- Joins a 3 mm shelf to two corner posts of a robot's frame. One is needed at the front and one at the rear, so four a year.
- Datum: the middle between the posts, the inner face of their front legs, and the shelf's underside.
- Posts: 6.6 mm holes 158 mm either side of the middle, 14 mm above the shelf's underside. Their side legs begin 174 mm from the middle, with a 3 mm blend in the corner.
- Shelf: rests on this part. It has 5.5 mm holes 110 mm either side of the middle, 18 mm in from the datum face; its edge stops 5 mm short of that face.
- Load: up to 200 N, up or down, at each shelf hole, from rods that tie the shelf to the floor near the wheels' axle line.

A shelf that lies flat and posts that stand upright call for two faces at a right angle, which stock angle already has. I saw it from 32 x 32 x 3 mm 6061-T6 and drill it in a jig; nothing has to be bent or welded.

The flat leg goes under the shelf and the upright leg rises against the posts. Its 3 mm wall fits the 5 mm gap at the shelf's edge with 2 mm to spare.

At 334 mm long, each end stops 7 mm short of the post's side leg, and so clear of the 3 mm blend in its corner.

The load acts 48 mm inside the post bolts: 200 N x 48 mm = 9.6 N m. On the angle's section modulus of about 780 mm³ that is 12 MPa. The flat leg works harder, because the shelf bolts load it 15 mm out from the upright leg: 200 N x 15 mm = 3 N m. Spread over some 30 mm of the 3 mm leg, a section modulus of 45 mm³, that is 67 MPa. 6061-T6 yields at about 240 MPa, so a heavier section would gain nothing. M5 bolts hold the shelf and M6 bolts the posts.

The part in CadQuery (millimetres):

```python
"""Shelf rail. Its heel lies on z = 0, so the shelf's underside, the brief's datum, is at z = 3."""

import cadquery as cq

CLEAR = {3: 3.4, 4: 4.5, 5: 5.5, 6: 6.6, 8: 9, 10: 11}  # ISO 273 medium clearance holes
WALL = 3  # stock angle, channel and most sheet
GAUGE = 19
TOWER_X = 177
TOWER_Y = 184
BOLT_X = TOWER_X - GAUGE
SHELF_RAIL_X = 165
SHELF_RAIL_BOLT = 17
SHELF_BOLT = (110, 163)
SMALL = 32


def pair(half, middle=0):
    return (middle - half, middle + half)


def angle_stock(flat, upright, wall, x0, x1):
    """Angle along x with its heel on the axis: the flat leg runs along y, the upright leg along z."""
    return (
        cq.Workplane("YZ")
        .workplane(offset=x0)
        .polyline([(0, 0), (flat, 0), (flat, wall), (wall, wall), (wall, upright), (0, upright)])
        .close()
        .extrude(x1 - x0)
    )


def drilled_angle(leg, x0, x1, flat=(), upright=()):
    """Equal angle with holes (diameter, along, from the heel) in its two legs."""
    bar = angle_stock(leg, leg, WALL, x0, x1)
    for d, x, y in flat:
        bar = bar.cut(cq.Workplane("XY").center(x, y).circle(d / 2).extrude(WALL))
    for d, x, z in upright:
        bar = bar.cut(cq.Workplane("XZ").center(x, z).circle(d / 2).extrude(-WALL))
    return bar


result = drilled_angle(
    SMALL,
    *pair(SHELF_RAIL_X + 2),
    flat=[(CLEAR[5], x, TOWER_Y - WALL - SHELF_BOLT[1]) for x in pair(SHELF_BOLT[0])],
    upright=[(CLEAR[6], x, SHELF_RAIL_BOLT) for x in pair(BOLT_X)],
)
```
